A case-hardened gear has to turn on a hardened 2.49 mm pin, and the two must not run steel on steel. The gear's ground bore is 4.00 mm across and 10.2 mm long, and closes by up to 0.01 mm at one end, where a wheel is pressed on outside. Tooth forces of about 160 N and 80 N act 3 mm and 8.5 mm from its lower end at stall, in the same direction. It turns at no more than 176 rpm in grease, and its running play adds to a steering servo's lost motion. One per servo makes 20,000 a year.

The load is high and the speed low: 240 N over 2.5 × 10 mm is about 10 MPa, at 23 mm/s. Greased phosphor bronze suits that and spares the pin.

Pressing a wall only 0.7 mm thick into the gear would squeeze its bore by an amount I could not rely on. So the outside is turned to 3.97 mm, which slips into the gear and leaves a film for retaining compound, even where the bore has closed. The liner's bore then stays as reamed, at 2.52 mm, with 0.03 mm of play on the pin.

I make it the full 10.2 mm long, so both tooth forces fall inside its length and the gear does not tip. It is a plain sleeve off the lathe. All edges are broken by 0.2 mm, which starts it in the gear and lets the pin in.

CAD program (CadQuery, mm):

```python
"""Third liner. The bronze bush on which the hardened third gear turns. It slips in and is bonded, so that its bore stays as reamed."""

import cadquery as cq

GEAR_BORE = 2.52
LINER_PLAY = 0.03  # for retaining compound; the third wheel's press fit takes 0.01 of it
BREAK = 0.2
THIRD_PINION_W = 6.7
THIRD_WHEEL_W = 3.5
LINER_D = 4

length = THIRD_PINION_W + THIRD_WHEEL_W
liner = (
    cq.Workplane("XY")
    .circle((LINER_D - LINER_PLAY) / 2)
    .circle(GEAR_BORE / 2)
    .extrude(length)
    .edges("%CIRCLE")
    .chamfer(BREAK)
)

result = liner
```
